Hair and string collect at the ends of a pool cleaner's scrubbing rollers, where this bearing has to carry an acetal journal 24 mm across at 95 rpm, wet and ungreased. Measured from the machine's centre plane, the roller ends at 129 mm, where it is 46 mm across, and the rubber mat round it, 51 mm across, ends at 126 mm; the side frame lies from 137 to 149.5 mm and has a 29.5 mm square opening with 11 mm corner radii; gear teeth on the journal begin at 152 mm, and toward them the journal widens to 24.5 mm. The load reaches about 160 N when a roller jams, and 120,000 bearings are needed a year.

Nothing is screwed here. A 29.4 mm square body slides into the frame's opening, which stops it turning, and a 57 mm flange rests on the frame's inner face. The roller's end, 0.3 mm away, keeps it from coming out.

The bore is 24.3 mm for the 24 mm journal at the roller, widens with it to 24.8 mm at the gear, and runs the whole 22.4 mm between them. A jam load of 160 N then gives 160/(24 × 22.4) = 0.3 MPa.

On the flange stands a lip 7.6 mm high and 48 mm across inside at its rim, forming a cup about the bearing's inner end. Hair from outside has to go round that wall. The rim lies at 127 mm, 1 mm short of the mat and over the roller's end, which is 46.4 mm across there and so has 0.8 mm free round it. A lip 5.6 mm high and 53 mm across inside would end at 129 mm, level with the roller's end, and leave a ring about 3 mm wide open, so that hair sliding off the roller would drop into the cup, next to the 0.3 mm gap that leads to the journal. Length alone would not do, since hair sliding off the 51 mm mat would still pass inside a 53 mm rim. A single fine hair can still work its way in through the 0.8 mm. The lip slips over the roller's end as the side frame is fitted.

Acetal holds its size in water and moulds cleanly, with bore and square in the same mould half so that they stay in line. It runs here on acetal, which wears faster than two unlike plastics; pressure and speed are low, but the life in sandy water has to be tested.

The part in build123d (millimetres):

```python
"""Brush bearing. Keyed into the side frame; its cup reaches over the roller's end to keep hair from the journal."""

from math import acos, cos, radians, tan
from build123d import *

LOW_DRAFT = tan(radians(0.6))  # ribs, bores and deep hidden walls
GEAR_IN = 152
MAT_OUT = 126
CORE_OUT = 129
JOURNAL_R = 12
FRAME_X = 137


def corners(points, grow=0):
    """A counter-clockwise outline of (x, y) or (x, y, radius), moved outward by grow."""
    moved = []
    for a, b, c in zip([points[-1], *points], points, [*points[1:], points[0]]):
        p, u, v = Vector(*b[:2]), (Vector(*b[:2]) - Vector(*a[:2])).normalized(), (Vector(*c[:2]) - Vector(*b[:2])).normalized()
        turn = u.cross(v).Z
        if abs(turn) > 1e-9:
            radius = max(b[2] + grow * (1 if turn > 0 else -1), 0.3) if len(b) > 2 else 0
            moved.append((p + Vector(u.Y + v.Y, -u.X - v.X) * (grow / (1 + u.dot(v))), u, v, radius))
    return moved


def outline(points, grow=0):
    runs = []
    for p, u, v, radius in corners(points, grow):
        half = acos(u.dot(v)) / 2
        runs.append((p - u * radius * tan(half), p + (v - u).normalized() * radius * (1 / cos(half) - 1), p + v * radius * tan(half)))
    edges = []
    for (a, m, b), after in zip(runs, [*runs[1:], runs[0]]):
        edges += [Edge.make_three_point_arc(a, m, b)] if (a - b).length > 1e-6 else []
        edges += [Edge.make_line(b, after[0])] if (b - after[0]).length > 1e-6 else []
    return Wire(edges)


def oblong(x0, x1, y0, y1, radius=0):
    return [(x, y, radius)[: 3 if radius else 2] for x, y in ((x0, y0), (x1, y0), (x1, y1), (x0, y1))]


def prism(points, z0, z1, grow=0, draft=0, on=Plane.XY):
    """An outline drawn from z0 to z1. With draft it narrows on the way."""
    first = outline(points, grow).moved(Pos(0, 0, z0))
    if not draft:
        return on * Solid.extrude(Face(first), (0, 0, z1 - z0))
    return on * Solid.make_loft([first, outline(points, grow - draft * abs(z1 - z0)).moved(Pos(0, 0, z1))], ruled=True)


def post(x, y, z0, z1, d, draft=0, on=Plane.XY):
    """A round pin from z0 to z1, d across at z1; with draft it is wider at z0."""
    foot, height = Plane((x, y, z0), z_dir=(0, 0, 1 if z1 > z0 else -1)), abs(z1 - z0)
    return on * (Solid.make_cone(d / 2 + draft * height, d / 2, height, foot) if draft else Solid.make_cylinder(d / 2, height, foot))


def turned(profile, x=0, y=0):
    """A profile of (radius, z) or (radius, z, fillet), revolved about an upright axis."""
    return Solid.revolve(Plane.XZ * Face(outline(profile)), 360, Axis.Z).moved(Pos(x, y))


def bearing_key(grow, z1, x=0, y=0):
    return prism(oblong(x - 14.7, x + 14.7, y - 14.7, y + 14.7, 11), FRAME_X, z1, grow, LOW_DRAFT)


with BuildPart() as bearing:
    # the lip ends 1 short of the mat, close round the roller
    add(turned([(0, CORE_OUT + 0.3), (14.5, CORE_OUT + 0.3), (14.7, FRAME_X - 2.4, 1.2), (23.7, FRAME_X - 2.4, 1.2), (24, MAT_OUT + 1), (25.7, MAT_OUT + 1), (26, FRAME_X - 2.4, 0.5), (28.4, FRAME_X - 2.4), (28.5, FRAME_X), (0, FRAME_X)]))
    add(bearing_key(0, GEAR_IN - 0.3))
    add(post(0, 0, GEAR_IN, CORE_OUT, 2 * JOURNAL_R + 0.3, LOW_DRAFT), mode=Mode.SUBTRACT)

result = bearing.part
```
